The front of a cage's shelf rests on one of these at each side. The shelf hinges at its rear, so its front must lift off freely. The part must also keep the cage's side from moving outward while the shelf is down.

- Seat (datum): the inner face of a vertical steel strip on the cage's side, 3 mm thick, with a 6.6 mm hole.
- The shelf's side rail is a 20 mm square tube, lying 22 to 42 mm inward of the seat. Its underside is 6 mm above the hole's centre.
- A shelf wire passes 59.6 mm inward of the seat, its underside 13.7 mm above the hole's centre.
- Load: 320 N down from the rail.
- Staff move the part to another strip with hand tools.
- Damp rooms and yards. 6,000 a year.

A round pin with a large head meets both tasks: the shank carries the rail and the head hooks behind it. At 6,000 a year the pin is cold headed from C10C with its hexagon socket, then drilled, tapped and zinc plated.

The shank is 12 mm in diameter, which puts its top at the rail's underside. The load acts 32 mm from the seat, so the moment is 10.2 N m, or 64 MPa at the section weakened by the thread. An M6 thread, 10 mm deep, takes a screw through the strip, and a 5 mm key in the head holds the pin while it is tightened.

The shank is 55 mm long. That leaves 13 mm between rail and head, so the shelf comes down without catching. The head is 26 mm across and 4 mm thick; it rises 7 mm beside the rail and stays just under the shelf's wire.

The part in OpenSCAD (millimetres):

```openscad
// Support pin.

$fn = 96;

pin_d = 12;
pin_l = 55;
// hooks the rail of the shelf, so that the cage's sides can't spread
pin_head_d = 26;
pin_head_h = 4;
pin_key = 5;
tap_d = 6;
tap_depth = 10;

eps = 0.01;

module pin() {
    difference() {
        union() {
            cylinder(d = pin_d, h = pin_l + eps);
            translate([0, 0, pin_l])
                cylinder(d = pin_head_d, h = pin_head_h);
        }

        translate([0, 0, -eps])
            cylinder(d = tap_d, h = tap_depth + eps);

        // for a hexagon key
        translate([0, 0, pin_l])
            cylinder(d = pin_key / cos(30), h = pin_head_h + eps, $fn = 6);
    }
}

pin();
```
